A bag gripper hangs from a robot's tool flange. Two upright side plates join its top to the rails below; this one also carries the air valves. Positions are x from the tool axis and z from the flange face, in mm.

- Top plate: 245 wide, underside at z −54.
- Cross bars end against the inner face: M6 threads at x ±115, z −66, −102, −310 and −346.
- The rail against the inner face is 80 high, centred on z −456; M8 slot nuts at x ±108, z −436 and −476.
- Two valves outside: M4 screws at x −41 and −19, z −180 and −320.
- Cable clamps with M10 stems: outside at (85, −150), inside at (62, −205).
- Load: 2 kN along z when the arm brakes with a bag.
- Every kilogram counts against the robot's payload.
- 200 a year.

The 2 kN load gives under 1 MPa in a plate this wide, so threads and screw heads set its thickness. At 10 mm it holds the M10 clamp stems and M4 valve screws in threads cut right through, without loose nuts behind. It also takes the M6 heads sunk 6.2 mm into the outer face, with 3.8 mm of metal under them.

In 6061 the plate weighs about 2.9 kg; steel of the same thickness would weigh 8.5 kg.

The outline is a plain rectangle, 245 × 442 mm. It is as wide as the top plate and reaches from its underside to the lower edge of the rail, so the rail is backed over its full height. Laser cutting gives the blank. Drilling and counterboring follow on a vacuum table, since the sunk heads need a true depth, and the threads are tapped in a jig. Anodising protects it from splashes.

The model, in build123d:

```python
"""Valve plate, drawn flat: x as in the brief, y upward from the brief's z = -275, outer face at z = 0."""

from collections import namedtuple
from build123d import *

CLEARANCE = {3: 3.4, 4: 4.5, 5: 5.5, 6: 6.6, 8: 9, 10: 11, 12: 13.5, 16: 17.5, 24: 25}
ADAPTER_H = 44
FRAME_X = 245
PLATE_T = 10
FRAME_H = 442
FRAME_TOP = -ADAPTER_H - PLATE_T
FRAME_LOW = FRAME_TOP - FRAME_H
BAR_T, BAR_H, LOW_BAR_Z = 15, 60, -328
BAR_X = (FRAME_X - BAR_T) / 2
RAIL_H = 80
RAIL_Z = FRAME_LOW + RAIL_H / 2


def facing(point, way):
    """A place on a face, with z along the face's outward normal."""
    return Pos(*point) * {"+z": Rot(0, 0, 0), "-z": Rot(180, 0, 0), "+y": Rot(-90, 0, 0), "-y": Rot(90, 0, 0), "+x": Rot(0, 90, 0), "-x": Rot(0, -90, 0)}[way]


def down(z=0):
    return facing((0, 0, z), "-z")


Holes = namedtuple("Holes", "places d depth kind through")


def tapped(places, thread, depth, through=False):
    return Holes(places, thread, depth, "tap", through)


def drilled(places, d, depth, through=True):
    return Holes(places, d, depth, "drill", through)


def passing(places, thread, depth):
    return drilled(places, CLEARANCE[thread], depth)


def sunk(places, d, depth):
    return Holes(places, d, depth, "sink", False)


BAR_LEVELS = (FRAME_TOP - BAR_H / 2, LOW_BAR_Z)
BAR_SCREW_PITCH = 36
SLOT_PITCH = 40
SIDE_BAR_SCREWS = [(i * BAR_X, z + j * BAR_SCREW_PITCH / 2) for z in BAR_LEVELS for i in (-1, 1) for j in (-1, 1)]
SIDE_RAIL_SCREWS = [(i * 108, RAIL_Z + j * SLOT_PITCH / 2) for i in (-1, 1) for j in (-1, 1)]
VALVE_PLACES, FRAME_CLIP, INNER_CLIP = [(-30, -180), (-30, -320)], (85, -150), (62, -205)
VALVE_SCREWS = [(x + i * 11, z) for x, z in VALVE_PLACES for i in (-1, 1)]


def cut_holes(*patterns):
    add([place * down() * Solid.make_cylinder(holes.d / 2, holes.depth + 2 * holes.through) for holes in patterns for place in holes.places], mode=Mode.SUBTRACT)


def plate(length, width, thickness, *patterns, corner=2):
    """A plate with its top face at z = 0."""
    with BuildPart() as part:
        with BuildSketch():
            RectangleRounded(length, width, corner)
        extrude(amount=-thickness)
        if patterns:
            cut_holes(*patterns)
    return part.part


def spots(points, dx=0, dy=0):
    return [Pos(x + dx, y + dy) for x, y in points]


FRAME_MID = FRAME_TOP - FRAME_H / 2
SIDE_HOLES = [passing(spots(SIDE_BAR_SCREWS, dy=-FRAME_MID), 6, PLATE_T), passing(spots(SIDE_RAIL_SCREWS, dy=-FRAME_MID), 8, PLATE_T)]
BAR_HEADS = sunk(SIDE_HOLES[0].places, 11, 6.2)
VALVE_PLATE_HOLES = [*SIDE_HOLES, BAR_HEADS, tapped(spots(VALVE_SCREWS, dy=-FRAME_MID), 4, PLATE_T, True), tapped(spots([FRAME_CLIP, INNER_CLIP], dy=-FRAME_MID), 10, PLATE_T, True)]

result = plate(FRAME_X, FRAME_H, PLATE_T, *VALVE_PLATE_HOLES)
```
